- Fills the room on a pin between a lever plate and the eye of an actuator that swings on the same pin, so that the eye can't wander sideways.
- Pin: 11.95 mm.
- Lever plate: anodised aluminium, its outer face 33 mm from the arm's middle plane.
- Actuator eye: stainless steel, 21 mm high, its inner face at 47 mm.
- It carries no lifting load, only light side pushes as the eye turns back and forth.
- Never greased after assembly, and exposed to grit and rain.
- Yearly need: 200.

It only keeps a distance, but it rubs, and nobody will grease it. Acetal slides dry on both stainless steel and anodised aluminium, doesn't scratch the anodising, and can't corrode between the two metals.

The room is 47 − 33 = 14 mm. I make the spacer 13.7 mm long, so that the eye turns freely but can move only 0.3 mm towards the lever. The bore is 12.1 mm, loose on the pin. Outside it is 20 mm, just inside the eye's 21 mm, which gives the widest face without standing proud.

It is turned from bar, parted off and faced. All four edges have a 0.3 mm chamfer, so that no burr holds it off the faces. A moulding tool isn't worth making for 200 plain rings a year.

CAD program (CadQuery, mm):

```python
"""Eye spacer. Z runs along the pin towards the eye, from the lever plate's outer face, 33 mm from the arm's middle plane."""

import cadquery as cq

BOOM = 50
LEVER_T = 8
ACTUATOR_Y = 55
LUG_W = 16
PIN_D = 12
LUG_Y = ACTUATOR_Y - LUG_W / 2 - 0.3

bore = PIN_D + 0.1
d = 20
length = LUG_Y - BOOM / 2 - LEVER_T

spacer = (
    cq.Workplane("XY")
    .circle(d / 2)
    .circle(bore / 2)
    .extrude(length)
    .edges("%CIRCLE")
    .chamfer(0.3)
)

result = spacer
```
